- Closes a robot vacuum's underside round its floating roller head, and keeps the head in.
- Origin: robot's centre on the floor; nose −y, z up, x to its left; mm.
- Chassis recess: x ±97, y 10.1 to 82.1 (open behind, where the dust bin's front stands at y 82.2), plus a foot x −97 to −8.6 forward to y −17.4; seat z 14, outer face z 10, rising as a cone by 8 in 30 beyond 120 from the centre. Screws 2.2 at (−91.8, −2.7) and, in round bays 7.8 across, at (87.8, 7), (±99.8, 67).
- Roller guard moves up and down through it: x ±91.5, y 15 to 73.5.
- Head's pivot pins: 4.4 across, axis y 75, z 33.5, x ±82.8 to ±85.3, in bearings open below.
- Head's front bars: underside z 17.3 from y 12.1, out to x ±95.6; they must land after 2° of sinking.
- Motor over the foot sinks to z 12.7, and the plate that carries it, at x −76 to −74, to z 12.56.
- Head weighs 2.2 N; jolts in transport. 100,000 a year.

This is a flush cover that also does two holding jobs, so I mould it in ABS and let the holding features stand on its inner face, all drawn upward.

The plate is 2 mm thick, which ends at z 12 and leaves 0.7 mm under the sunken motor and 0.56 under the plate that carries it. Four bosses, 7.2 across, bear on the seat at z 14, and the screw heads lie sunk in the outer face.

Two posts, 3.5 x 4.9 mm, rise to z 31.15. They stop 0.15 under the pivot pins and so close the open bearings: one set of screws holds frame and head together. In front, two rests end at z 15.1. The bars come down on them after exactly 2°.

The opening leaves 0.5 mm at each side of the guard. The side rails are only 4.6 mm wide, and the front one beside the foot 2.5, so the frame is limp until it is screwed down.

The screw lugs run on to the rails at full width. The two at x ±99.8 are 7.2 mm wide there, where plain round ones would have necks of 3.3. At (87.8, 7) a round lug would overlap the front rail by only 0.1 mm, which makes a neck 1.7 mm wide and 2 thick, and a jolt of the head on the rest beside it could break that.

A width of 7.2 mm isn't enough for this front lug, since 2.5 mm of rail would still be all that joins it to the rest. In a jolt of 30 times its weight the head puts up to 33 N on each rest, 2.45 mm from the boss. That bends such a rail at 49 MPa, and ABS yields at about 40. So the lug runs out to x 94.6, in front of the rest; lug and rail together are 6 mm wide there, and bend at 20 MPa.

The lugs don't fit round bays. I ask the chassis's designer to open the bays into the recess, with the seat still at z 14: the two at x ±99.8 at their full 7.8 mm, and the front one from x 83.9 to 94.9, from y 6.7 back.

The model, in OpenSCAD:

```openscad
// Head frame.

$fn = 96;
eps = 0.01;

DRAFT = 0.6;
WALL = 2;
CLEAR = 2.5;
SINK = 4.7;
FLAT_R = 120;
CONE_R = 150;
BELLY_Z = 10;
CONE_Z = 18;
FRAME_X = 96.6;
FRAME_Y = [10.5, 81.7];
FOOT_X = -9;
FOOT_Y = -17;
FRAME_SCREWS = [[-91.8, -2.7], [87.8, 7], [-99.8, 67], [99.8, 67]];
FRAME_LEDGE_Z = 14;
GUARD_X = 91.5;
GUARD_Y = [15, 73.5];
FLOAT_AXIS = [75, 33.5];
FLOAT_DOWN = 2;
FLOAT_PIN_D = 4.4;
FLOAT_PIN_X = 85.3;
// the head's two front bars, which land on this frame's rests
BAR_Y = [12.1, GUARD_Y[0] - 0.3];
BAR_Z = [17.3, 20.3];

LUG_D = 7.2;
PLAN_R = 1.5;

x = GUARD_X + 0.5;
arm = [BAR_Y[0], BAR_Z[0]] - FLOAT_AXIS;
rest = FLOAT_AXIS[1] + norm(arm) * sin(atan2(arm[1], arm[0]) + FLOAT_DOWN);

function lean(height, draft = DRAFT) = height * tan(draft);

module rect(x0, x1, y0, y1) {
    translate([x0, y0]) square([x1 - x0, y1 - y0]);
}

module discs(points, d) {
    for (p = points) translate(p) circle(d = d);
}

module paired() {
    for (side = [0, 1]) mirror([side, 0, 0]) children();
}

module prism(z0, z1) {
    translate([0, 0, z0]) linear_extrude(height = z1 - z0) children();
}

// A block drawn up from z0 to z1; it narrows on its way by the draft.
module post(x0, x1, y0, y1, z0, z1) {
    size = [x1 - x0, y1 - y0];
    inset = 2 * lean(z1 - z0);
    translate([(x0 + x1) / 2, (y0 + y1) / 2, z0])
        linear_extrude(height = z1 - z0, scale = [1 - inset / size[0], 1 - inset / size[1]])
            square(size, center = true);
}

// The round body's belly.
module skin() {
    rotate_extrude($fn = 360)
        polygon([[0, BELLY_Z], [FLAT_R, BELLY_Z], [CONE_R, CONE_Z], [0, CONE_Z]]);
}

// The inside of the same.
module skin_room() {
    rotate_extrude($fn = 360)
        polygon([
            [0, BELLY_Z + WALL], [FLAT_R - 0.3, BELLY_Z + WALL],
            [CONE_R - 0.8, CONE_Z + 1.85], [0, CONE_Z + 1.85]
        ]);
}

module frame_plan() {
    offset(r = -PLAN_R) offset(delta = PLAN_R)
        offset(r = PLAN_R) offset(delta = -PLAN_R)
            polygon([
                [-FRAME_X, FOOT_Y], [FOOT_X, FOOT_Y], [FOOT_X, FRAME_Y[0]],
                [FRAME_X, FRAME_Y[0]], [FRAME_X, FRAME_Y[1]], [-FRAME_X, FRAME_Y[1]]
            ]);
}

// They run on to the rails at full width, and the front one also out to the rest that takes the head's jolts.
module lugs() {
    r = LUG_D / 2;
    front = FRAME_SCREWS[1];
    side = FRAME_SCREWS[3];
    discs([for (i = [1:3]) FRAME_SCREWS[i]], LUG_D);
    rect(front[0] - r, FRAME_X - 2, front[1], FRAME_Y[0] + 1);
    // One strip makes both side lugs; the guard's opening cuts its middle away
    rect(-side[0], side[0], side[1] - r, side[1] + r);
}

module frame() {
    difference() {
        union() {
            difference() {
                intersection() {
                    skin();
                    prism(BELLY_Z - 1, FRAME_LEDGE_Z) {
                        frame_plan();
                        lugs();
                    }
                }
                skin_room();
            }
            prism(BELLY_Z + 1.5, FRAME_LEDGE_Z) discs(FRAME_SCREWS, LUG_D);
            // Rests on which the sinking head's bars land, and posts that close the bearings of its trunnions
            paired() {
                post(x + 0.3, FRAME_X - 1.2, FRAME_Y[0] + 0.3, BAR_Y[1] - BAR_Y[1] + BAR_Y[0] + 2 + (BAR_Y[1] - BAR_Y[0]),
                     BELLY_Z + 1, rest);
                post(FLOAT_PIN_X - 2.5, FLOAT_PIN_X + 1, GUARD_Y[1] + 1.2, FLOAT_AXIS[0] + 4.6,
                     BELLY_Z + 1, FLOAT_AXIS[1] - FLOAT_PIN_D / 2 - 0.15);
            }
        }
        prism(BELLY_Z - 1, 25) {
            rect(-x, x, GUARD_Y[0] - 2, GUARD_Y[1] + 1.1);
            rect(-80.5, 80.5, 70, 77.5);
        }
        prism(BELLY_Z - 1, BELLY_Z + WALL) discs(FRAME_SCREWS, SINK);
        prism(BELLY_Z, FRAME_LEDGE_Z + eps) discs(FRAME_SCREWS, CLEAR);
    }
}

frame();
```
